- End cover of a driven wheel hub. It passes the full wheel torque, 2,400 Nm at peak, from a planet carrier to the hub, and keeps the oil in.
- Datum: the hub's front face, z inboard.
- Hub: 196 mm outside, 172 mm bore 6.5 mm deep. Twenty-four M6 screws on 184 mm; round every second one an 8 mm hollow dowel, held in the hub, stands out 3.5 mm.
- Carrier: flat face 91 mm across at z = 11. Four 15 mm pins on 63 mm stand out 12 mm from it, the first 37.5 degrees from a dowelled screw; 19 kN on each. Four M6 screws on 74 mm, midway between the pins, stand out 10 mm.
- A bronze thrust button, 16 x 5 mm, sits on the axis, flush with the carrier's face but for a crown, 10 mm across, that stands 1 mm further inboard.
- The spindle and its bearing nut stand still inside the hub: 110 to 146 mm across, from z = 7 inboard. The cover turns and must not touch them.
- The wheel slides over it: nothing beyond 196 mm diameter. Outboard there is room to z = -25.
- Oil must be filled and drained from outside, and the cover must come off its seal without damage. 200 a year.

Torque comes in at four pins and leaves at the rim, so I use the pins themselves as dowels. Each presses on 15 × 12 mm of the cover: 19,000 / 180 = 106 MPa, comfortable for 7075. The holes are blind, so no oil gets past them, and 0.03 mm under size for a press fit.

At the rim, twenty-four screws at 9 kN and a friction of 0.15 hold 2,980 Nm; the hollow dowels are the reserve. A spigot with an O-ring groove centres the cover and seals it.

It is turned from bar, then milled. Twenty-four pockets 7 mm deep take out mass and leave twelve ribs 5 mm wide. The carrier's threads lie under ribs. The pins lie under pockets, with 4 mm of metal behind them.

Two M10 x 1 plugs at 78 mm radius serve the oil, each on its own land between the pockets. Two notches at the joint, 1.5 mm deep, let a blade lift the cover off its O-ring.

CAD program (FreeCAD, mm):

```python
"""Outer cover.

z = 0 is the outboard face that the pockets are cut from, 13 mm outboard of the hub's front face; +z points inboard.
Only COVER_AT and CAGE_AT count from the wheel's seat on the hub, 33 mm inboard of that front face.
"""

import math
import FreeCAD as App
import Part
from FreeCAD import Vector


def polar(r, angle):
    return r * math.cos(math.radians(angle)), r * math.sin(math.radians(angle))


def angles_of(count, start=0):
    return [start + 360 * k / count for k in range(count)]


COVER_AT = -46
CAGE_AT = -22
SPIGOT_PLAY = 0.12
CHAMFER = 0.5
TIGHT = 0.03
DOWEL_PLAY = 0.1  # spigots centre the flanges; one piece holds the dowels, and the other gives them this play
GROOVE_W = 2.65
GROOVE_DEPTH = 1.55
SEAL_BACK = 1.7

PINION = 1.5, 21  # suns and planets
PLANET_R = PINION[0] * PINION[1]
PLANETS2 = 4
PIN_D = 15
PIN_HOLE_D = PIN_D - TIGHT
BUTTON_D = 16
BUTTON_T = 5
DRUM_D, PILOT_D, SPIGOT_L = 196, 172, 6
SCREW_R, SCREWS = 92, 24
FLUTE_R = 7
FLUTE_AT = 98.5
COVER_T, SEAT_Z, SCALLOP_R, CROWN_D = 13, 6.5, 5.8, 181
CAGE_D, COVER_H = 91, CAGE_AT - COVER_AT
RIBS, RIB_W, RIB_ANGLE, POCKET_DEPTH, POCKET_CORNER = 12, 5, -7.5, 7, 3.2
POCKET_ROWS = (30, 51), (55, 77)
PLUG_R, PLUG_ANGLE, PLUG_LAND = 78, RIB_ANGLE + 60, 9
GEAR_ANGLE = RIB_ANGLE + 45  # the planet pins stand between the ribs
CAGE_SCREW_R = 37
PRY_ANGLES, PRY_W, PRY_DEPTH = (97.5, 277.5), 8, 1.5  # notches in two flutes, where a blade lifts the cover off its O-ring
HUB_BUSH, BUSH_SEATS = (6.4, 8, 8), (3.5, 5)


def turned(*points):
    """The solid that a row of (radius, z) corners sweeps about the z axis."""
    corners = [Vector(r, 0, z) for r, z in points]
    face = Part.Face(Part.makePolygon(corners + corners[:1]))
    return face.revolve(Vector(0, 0, 0), Vector(0, 0, 1), 360)


def placed(shape, r, angles):
    """Copies of a shape, moved out along +x and turned about the z axis."""
    moved = shape.translated(Vector(r, 0, 0))
    return [moved.rotated(Vector(0, 0, 0), Vector(0, 0, 1), angle) for angle in angles]


def cover_blank():
    crown, drum, pilot, cage, button = CROWN_D / 2, DRUM_D / 2, (PILOT_D - SPIGOT_PLAY) / 2, CAGE_D / 2, BUTTON_D / 2
    spigot_end = COVER_T + SPIGOT_L
    groove_r, groove_z = PILOT_D / 2 - GROOVE_DEPTH, COVER_T + SEAL_BACK
    front = turned(
        (0, -2), (24 - 1.5, -2), (24, -2 + 1.5), (24, 0),
        (crown - CHAMFER, 0), (crown, CHAMFER), (crown, SEAT_Z), (0, SEAT_Z))
    back = turned(
        (0, SEAT_Z), (drum - 0.2, SEAT_Z), (drum, SEAT_Z + 0.2), (drum, COVER_T - 0.2), (drum - 0.2, COVER_T),
        (pilot, COVER_T), (pilot, groove_z), (groove_r, groove_z), (groove_r, groove_z + GROOVE_W), (pilot, groove_z + GROOVE_W),
        (pilot, spigot_end - CHAMFER), (pilot - CHAMFER, spigot_end),
        (cage, spigot_end), (cage, COVER_H - CHAMFER), (cage - CHAMFER, COVER_H),
        (button + CHAMFER, COVER_H), (button, COVER_H - CHAMFER), (button, COVER_H - BUTTON_T), (0, COVER_H - BUTTON_T))
    # the seams lie where the scallops and the flutes remove them
    back.rotate(Vector(0, 0, 0), Vector(0, 0, 1), 180 / SCREWS)
    return front.fuse(back).removeSplitter()


def cover_pocket(row, plug_side=0):
    """One pocket about +x; beside an oil plug it leaves a land."""
    half = 180 / RIBS
    apex = RIB_W / 2 / math.sin(math.radians(half))
    x, y = polar(DRUM_D, half)
    wedge = Part.makePolygon([Vector(apex, 0, 0), Vector(apex + x, -y, 0), Vector(apex + x, y, 0), Vector(apex, 0, 0)])
    ring = Part.makeCylinder(row[1], POCKET_DEPTH).cut(Part.makeCylinder(row[0], POCKET_DEPTH))
    ring.rotate(Vector(0, 0, 0), Vector(0, 0, 1), 180)
    pocket = Part.Face(wedge).extrude(Vector(0, 0, POCKET_DEPTH)).common(ring)
    if plug_side:
        pocket = pocket.cut(Part.makeCylinder(PLUG_LAND, POCKET_DEPTH, Vector(*polar(PLUG_R, plug_side * half), 0)))
    upright = [e for e in pocket.Edges if e.BoundBox.ZLength > POCKET_DEPTH / 2]
    return pocket.makeFillet(POCKET_CORNER, upright)


def cover_pockets():
    """Each kind of pocket, with the angles at which it stands."""
    half = 180 / RIBS
    angles = [PLUG_ANGLE + half * (2 * k + 1) for k in range(RIBS)]
    after, before = angles[::RIBS // 2], angles[RIBS // 2 - 1::RIBS // 2]
    inner, outer = POCKET_ROWS
    return [(cover_pocket(inner), angles), (cover_pocket(outer), [a for a in angles if a not in after + before]),
            (cover_pocket(outer, -1), after), (cover_pocket(outer, 1), before)]


def pry_notch():
    """One notch along +x, with its round end inboard of the flute's centre."""
    w = PRY_W / 2
    z = COVER_T - PRY_DEPTH
    end = Part.Arc(Vector(-FLUTE_R, w, z), Vector(-FLUTE_R - w, 0, z), Vector(-FLUTE_R, -w, z)).toShape()
    sides = Part.makePolygon([Vector(-FLUTE_R, -w, z), Vector(FLUTE_R, -w, z), Vector(FLUTE_R, w, z), Vector(-FLUTE_R, w, z)])
    return Part.Face(Part.Wire([end] + sides.Edges)).extrude(Vector(0, 0, PRY_DEPTH))


screw_angles = angles_of(SCREWS)

cover = cover_blank()
for pocket, angles in cover_pockets():
    cover = cover.cut(placed(pocket, 0, angles))
cover = cover.cut(placed(Part.makeCylinder(FLUTE_R, COVER_T), FLUTE_AT, angles_of(SCREWS, 180 / SCREWS)))
cover = cover.cut(placed(pry_notch(), FLUTE_AT, PRY_ANGLES))
cover = cover.cut(placed(Part.makeCylinder(SCALLOP_R, SEAT_Z), SCREW_R, screw_angles))
cover = cover.removeSplitter()

cover_hole = Part.makeCylinder(6.6 / 2, COVER_T - SEAT_Z, Vector(0, 0, SEAT_Z))
cover = cover.cut(placed(cover_hole, SCREW_R, screw_angles))

# DIN 908 M10 x 1
plug_hole = turned((0, 0), (15 / 2, 0), (15 / 2, 3), (10 / 2, 3), (10 / 2, 13), (9 / 2, 13),
                   (9 / 2, COVER_T + SPIGOT_L), (0, COVER_T + SPIGOT_L))
cover = cover.cut(placed(plug_hole, PLUG_R, angles_of(2, PLUG_ANGLE)))

cover_pin_hole = Part.makeCylinder(PIN_HOLE_D / 2, 13, Vector(0, 0, COVER_H - 13))
cover = cover.cut(placed(cover_pin_hole, PLANET_R, angles_of(PLANETS2, GEAR_ANGLE)))

# thread, core hole and the drill's point
core = (6 - 1) / 2
cover_tap = turned((0, COVER_H - 14 - core * math.tan(math.radians(20))), (core, COVER_H - 14), (core, COVER_H - 12),
                   (6 / 2, COVER_H - 12), (6 / 2, COVER_H), (0, COVER_H))
cover = cover.cut(placed(cover_tap, CAGE_SCREW_R, angles_of(PLANETS2, GEAR_ANGLE + 45)))

cover_seat = Part.makeCylinder((HUB_BUSH[1] + DOWEL_PLAY) / 2, BUSH_SEATS[0], Vector(0, 0, COVER_T - BUSH_SEATS[0]))
cover = cover.cut(placed(cover_seat, SCREW_R, screw_angles[::2]))

result = cover.removeSplitter()
Part.show(result)
```
